We need something to carry heat from a motor's round drive board into the aluminium housing behind it. The board is 66 mm across and stands 1.5 mm off the housing's flat face on three lands. The housing is open inside a 52 mm circle. Four of these go round the ring that is left, and all four are alike. The tightest place is between a screw hole and a cable slot, where 27° of the ring is free. Together the four should stay under 2 K/W. The board is screwed down on them by hand and must not bend, and they have to stay put while the fitter lowers it. The gap varies a little from one housing to the next. There are 16 motors in a robot and 100 robots a year, so 6,400 pieces.

A soft gap filler suits a gap that varies: silicone with 3 W/mK, self-adhesive on the housing side so that it stays put. I take it 2 mm thick. The board squeezes it to 1.5 mm, a quarter, so it touches both faces even where the gap is somewhat larger, and it is soft enough not to bend the board.

The shape is a piece of the ring, from 53 to 66 mm in diameter and 26° long. That keeps 0.5 mm from the housing's opening, ends at the board's edge, and fits the 27° place. Its area is about 87 mm², so one pad has 0.0015 / (3 × 0.000087) = 5.7 K/W, and four have 1.4.

At 6,400 a year a steel-rule die pays: it cuts the pads from strip on the liner. The corners are rounded to 1 mm.

CAD program (OpenSCAD, mm):

```openscad
// Thermal pad.

$fn = 360;

BOARD_D = 66;
THERMAL_PAD_BORE = 53;
THERMAL_PAD_ARC = 26;
THERMAL_PAD_T = 2;
THERMAL_PAD_FILLET = 1;

function polar(r, angle) = [r * cos(angle), r * sin(angle)];

module sector(r, angle) {
    polygon([[0, 0], polar(r, -angle / 2), polar(r, angle / 2)]);
}

// filled silicone of 3 W/mK and Shore 00 30, self-adhesive below, as thick as before the board squeezes it
module thermal_pad() {
    linear_extrude(height = THERMAL_PAD_T)
        offset(r = THERMAL_PAD_FILLET)
            offset(delta = -THERMAL_PAD_FILLET)
                intersection() {
                    difference() {
                        circle(d = BOARD_D);
                        circle(d = THERMAL_PAD_BORE);
                    }
                    sector(BOARD_D, THERMAL_PAD_ARC);
                }
}

thermal_pad();
```
